We need the body that holds a horizontal shaft and its chain drive in oil at up to 15 bar. Datum: shaft axis at mid-depth; x across, y to the rear, z up.

- Bearings 75 x 16, inner faces at y ±10. Between them the chain sweeps 38.6 radius and hangs at x ±32.5.
- Front packing 45 x 55 x 6, outboard of its bearing.
- Rear flange 100 x 8 with O-ring 76 x 2 and eight M5 screws on an 88 circle, flush at y 35.
- Underside, z -52: two covers with 46 x 9 spigots at x ±32.5; M6 threads at x ±10 and ±55, y ±22.5.
- Faces at y ±35: M8 on 95 x 59. In front also a 60 x 3 pilot, and 5 mm dowels at x ±25, z -33.
- Top: M10 x 1 plugs at x ±15. Upper right: a G1/8 check valve.
- Right side: a sunk label 37 x 15 with round ends, upright, centred at y 0, z 7.

Room 140 x 80 x 110. 400 a year.

At 400 a year I mill it from 6061 block and anodise it. Everything on the shaft axis is bored from the rear in one setting, so the two 75 mm seats line up. The front bearing stops on a shoulder, with the packing's closed groove beyond it.

The chain room is 82 mm across, 2.4 mm clear of the chain, and leaves 11 mm of wall on top. Two 22.5 mm passages drop from it to the cover seats.

A body 114 mm wide covers the chain room, but its side would cut into the M6 threads at x ±55. So the lowest 25 mm widen to 134, which leaves 9 mm outside each thread. The upper corners are cut off at 45 degrees, and the right one gives the valve a square face with a sunk well.

The M5 holes for the flange have flat floors, to keep a wall towards the chain passages. They are drilled clear for the first 3.5 mm, so the short screws have more length to stretch.

The part in build123d (millimetres):

```python
"""Housing."""

from math import cos, radians, sin, tan
from build123d import *

M5, M6, M8 = (5, 0.8, 4.2), (6, 1, 5), (8, 1.25, 6.8)
M10_FINE = (10, 1, 9)
G_EIGHTH = (9.728, 0.907, 8.8)  # G1/8 to ISO 228
DRILL_PAST = 2  # pitches of drilled hole under a blind thread
DRILL_POINT, FLAT_POINT = 140, 180
REAM_STOCK, REAM_SHORT = 0.2, 0.6  # the drill under a reamer: so much thinner, so much deeper
SCREW_SEAT = {5: (5.5, 9.5, 5.2), 6: (6.6, 11, 6.3), 8: (9, 14, 8.2)}  # hole, counterbore, its depth
LEAD_IN, EDGE_BREAK = 0.5, 0.3
SEAL_RAMP = 0.6
FACE_GROOVE_DEPTH = 1.55
PITCH = 12.7
TEETH = 16
PITCH_R = PITCH / 2 / sin(radians(180 / TEETH))
CYL_X = 32.5
ROD_SQUARE = 22.5  # tie rods and cover screws, each way from a cylinder's axis
NECK_D = 46
NECK_L = 9
HOUSING_W, FOOT_W, HOUSING_H, HOUSING_D = 114, 134, 104, 70
CORNER, FOOT_H, FOOT_BLEND = 20, 25, 12
PILOT_D, PILOT_H = 60, 3
MOUNT_W, MOUNT_H, MOUNT_MOUTH_D = 95, 59, 9
CHAIN_ROOM_D, PASSAGE_D, PASSAGE_L, PASSAGE_MOUTH = 82, 22.5, 40, 2
MOUNT_TAP, ROD_HOLE_TAP, COVER_HOLE_TAP, PLUG_SEAT_D = 16, 12, 10, 14.4
PLUG_X = 15
VALVE_ANGLE, VALVE_WELL_D, VALVE_WELL_DEPTH = 45, 19, 12
LABEL_L = 38
LABEL_W = 16
LABEL_Z = 7
LABEL_DEPTH = 0.8
BEARING_D = 75
BEARING_W = 16
PACKING_D = 55
GLAND_L = 7
RING_RELIEF_D, RING_RELIEF, LIP_BORE = 67, 1, 45.5
RIB_BORE, RIB_T = 48, 1.5  # closes a packing's groove on the oil side
FLANGE_D, FLANGE_T, FLANGE_PCD, FLANGE_SCREWS = 100, 8, 88, 8
FLANGE_TAP = 12.5
FLANGE_SCREW_RELIEF = 3.5
FLANGE_RING_SEAT_D = 80.2
HUB_W = 20
DOWEL_FREE_L = 6
DOWEL_FREE_D = 5.05
PLATE_DOWEL_X = 25
PLATE_DOWEL_Z = -33
FACE, TOP = HOUSING_D / 2, HOUSING_H / 2
PILOT_FACE = FACE + PILOT_H
BEARING_END = HUB_W / 2 + BEARING_W
GLAND_MOUTH = BEARING_END + RING_RELIEF
GLAND_START = GLAND_MOUTH + RIB_T
GLAND_FLOOR = GLAND_START + GLAND_L
FLANGE_SEAT = FACE - FLANGE_T
CORNER_R = (HOUSING_W / 2 + TOP - CORNER) * cos(radians(VALVE_ANGLE))  # from the axis to a chamfered corner
ROD_SPOTS = [(x * (CYL_X + ROD_SQUARE), y * ROD_SQUARE) for x in (-1, 1) for y in (-1, 1)]
COVER_SCREW_SPOTS = [(x * (CYL_X - ROD_SQUARE), y * ROD_SQUARE) for x in (-1, 1) for y in (-1, 1)]
MOUNT_SPOTS = [(x * MOUNT_W / 2, z * MOUNT_H / 2) for z in (-1, 1) for x in (-1, 1)]
CYL_SPOTS = [(-CYL_X, 0), (CYL_X, 0)]
PLUG_SPOTS = [(-PLUG_X, 0), (PLUG_X, 0)]


def polar(r, angle):
    return r * cos(radians(angle)), r * sin(radians(angle))


def bolt_circle(d, count, start=0):
    return [polar(d / 2, start + 360 * k / count) for k in range(count)]


FLANGE_SPOTS = bolt_circle(FLANGE_PCD, FLANGE_SCREWS)
PLATE_DOWEL_SPOTS = [(-PLATE_DOWEL_X, PLATE_DOWEL_Z), (PLATE_DOWEL_X, PLATE_DOWEL_Z)]


def groove(d, floor_d, middle, width):
    return [(d, middle - width / 2), (floor_d, middle - width / 2), (floor_d, middle + width / 2), (d, middle + width / 2)]


def low_mouth(d, z, size=LEAD_IN):
    return [(d + 2 * size, z), (d, z + size)]


def high_mouth(d, z, size=LEAD_IN):
    return [(d, z - size), (d + 2 * size, z)]


GLAND = [(RING_RELIEF_D, GLAND_MOUTH), *low_mouth(RIB_BORE, GLAND_MOUTH), (RIB_BORE, GLAND_START), (PACKING_D, GLAND_START),
         (PACKING_D, GLAND_FLOOR), (LIP_BORE, GLAND_FLOOR), (LIP_BORE, PILOT_FACE)]


def half_section(outside, inside=None):
    inside = inside or [(0, outside[0][1]), (0, outside[-1][1])]
    with BuildSketch(Plane.XZ) as section:
        Polygon(*[(d / 2, z) for d, z in outside + inside[::-1]], align=None)
    return section.sketch


def point_length(d, point=DRILL_POINT):
    return d / 2 / tan(radians(point / 2))


def drill_depth(thread, depth):
    return depth + DRILL_PAST * thread[1]


def reamer_drill(d):
    return round(d - REAM_STOCK, 1)


def drilled(d, depth, point=DRILL_POINT):
    """A blind hole with its drill point, down from z = 0."""
    with BuildPart() as hole:
        revolve(half_section([(0, -depth - point_length(d, point)), (d, -depth), (d, 0)], [(0, 0)]), Axis.Z)
    return hole.part


def tapped(thread, depth, point=DRILL_POINT):
    with BuildPart() as hole:
        add(drilled(thread[2], drill_depth(thread, depth), point))
        Cylinder(thread[0] / 2, depth, align=DOWN)
    return hole.part


def relieved(thread, depth, relief, point=DRILL_POINT):
    """A tapped hole that is drilled clear at its mouth, so that its screw stretches over that length too and keeps its preload."""
    with BuildPart() as hole:
        add(tapped(thread, depth, point))
        add(drilled(SCREW_SEAT[thread[0]][0], relief))
    return hole.part


def reamed(d, depth):
    with BuildPart() as hole:
        add(drilled(reamer_drill(d), depth + REAM_SHORT))
        Cylinder(d / 2, depth, align=DOWN)
    return hole.part


def recess(d, depth, lead_in, angle=90):
    """A flat-bottomed seat with a chamfered mouth."""
    with BuildPart() as hole:
        revolve(half_section([(d, -depth), (d, -lead_in / tan(radians(angle / 2))), (d + 2 * lead_in, 0)]), Axis.Z)
    return hole.part


UP = (Align.CENTER, Align.CENTER, Align.MIN)
DOWN = (Align.CENTER, Align.CENTER, Align.MAX)
CUT = Mode.SUBTRACT
FOOT_ROOT = FOOT_H - TOP + (FOOT_W - HOUSING_W) / 2
HOUSING_FLANK = [(FOOT_W / 2, -TOP), (FOOT_W / 2, FOOT_H - TOP), (HOUSING_W / 2, FOOT_ROOT),
                 (HOUSING_W / 2, TOP - CORNER), (HOUSING_W / 2 - CORNER, TOP)]
NECK_SEAT_DEPTH = NECK_L + 0.5


def housing_outline():
    with BuildSketch() as outline:
        Polygon(*HOUSING_FLANK, *[(-x, z) for x, z in HOUSING_FLANK[::-1]], align=None)
        fillet(outline.vertices().filter_by_position(Axis.Y, FOOT_ROOT - 1, FOOT_ROOT + 1), FOOT_BLEND)
    return outline.sketch


front, rear = Plane.XZ.offset(FACE), Plane((0, FACE, 0), (1, 0, 0), (0, 1, 0))
underside = Plane((0, 0, -TOP), (1, 0, 0), (0, 0, -1))
ring_floor = FLANGE_SEAT - FACE_GROOVE_DEPTH
main_bore = [*[(d, -z) for d, z in GLAND[::-1]], (RING_RELIEF_D, -BEARING_END), (BEARING_D, -BEARING_END),
             *groove(BEARING_D, CHAIN_ROOM_D, 0, HUB_W), *high_mouth(BEARING_D, ring_floor, EDGE_BREAK), (FLANGE_RING_SEAT_D, ring_floor),
             (FLANGE_RING_SEAT_D, FLANGE_SEAT), (FLANGE_D, FLANGE_SEAT), *high_mouth(FLANGE_D, FACE)]
with BuildPart() as housing:
    extrude(Plane.XZ * housing_outline(), FACE, both=True)
    with Locations(front):
        Cylinder(PILOT_D / 2, PILOT_H, align=UP)
    # gland, bearing seats, chain room and flange recess
    revolve(Rot(-90, 0, 0) * half_section(main_bore), Axis.Y, mode=CUT)
    with Locations(front, rear), Locations(*MOUNT_SPOTS):
        add(tapped(M8, MOUNT_TAP), mode=CUT)
        Cone(0, MOUNT_MOUTH_D / 2, MOUNT_MOUTH_D / 2, align=DOWN, mode=CUT)
    with Locations(front), Locations(*PLATE_DOWEL_SPOTS):
        add(reamed(DOWEL_FREE_D, DOWEL_FREE_L), mode=CUT)
    with Locations(rear.offset(-FLANGE_T)), Locations(*FLANGE_SPOTS):  # flat floors leave a wall to the chain's passages
        add(relieved(M5, FLANGE_TAP, FLANGE_SCREW_RELIEF, FLAT_POINT), mode=CUT)
    # seats of the rod covers, and the chain's passages
    with Locations(underside):
        with Locations(*CYL_SPOTS):
            add(recess(NECK_D, NECK_SEAT_DEPTH, SEAL_RAMP, 60), mode=CUT)
            add(drilled(PASSAGE_D, PASSAGE_L), mode=CUT)
            with Locations((0, 0, -NECK_SEAT_DEPTH)):
                Cone(PASSAGE_D / 2, PASSAGE_D / 2 + PASSAGE_MOUTH, PASSAGE_MOUTH, align=DOWN, mode=CUT)
        with Locations(*ROD_SPOTS):
            add(tapped(M6, ROD_HOLE_TAP), mode=CUT)
        with Locations(*COVER_SCREW_SPOTS):
            add(tapped(M6, COVER_HOLE_TAP), mode=CUT)
    # filling and bleeding holes
    with Locations(Plane.XY.offset(TOP)), Locations(*PLUG_SPOTS):
        CounterBoreHole(M10_FINE[0] / 2, PLUG_SEAT_D / 2, FACE_GROOVE_DEPTH, TOP - PITCH_R)
    # well of the check valve, tapped G1/8
    with Locations(Rot(0, VALVE_ANGLE, 0) * Pos(0, 0, CORNER_R)):
        CounterBoreHole(G_EIGHTH[0] / 2, VALVE_WELL_D / 2, VALVE_WELL_DEPTH, CORNER_R - PITCH_R)
    with BuildSketch(Plane.YZ.offset(HOUSING_W / 2)), Locations((0, LABEL_Z)):
        SlotOverall(LABEL_L, LABEL_W, rotation=90)
    extrude(amount=-LABEL_DEPTH, mode=CUT)

result = housing.part
```
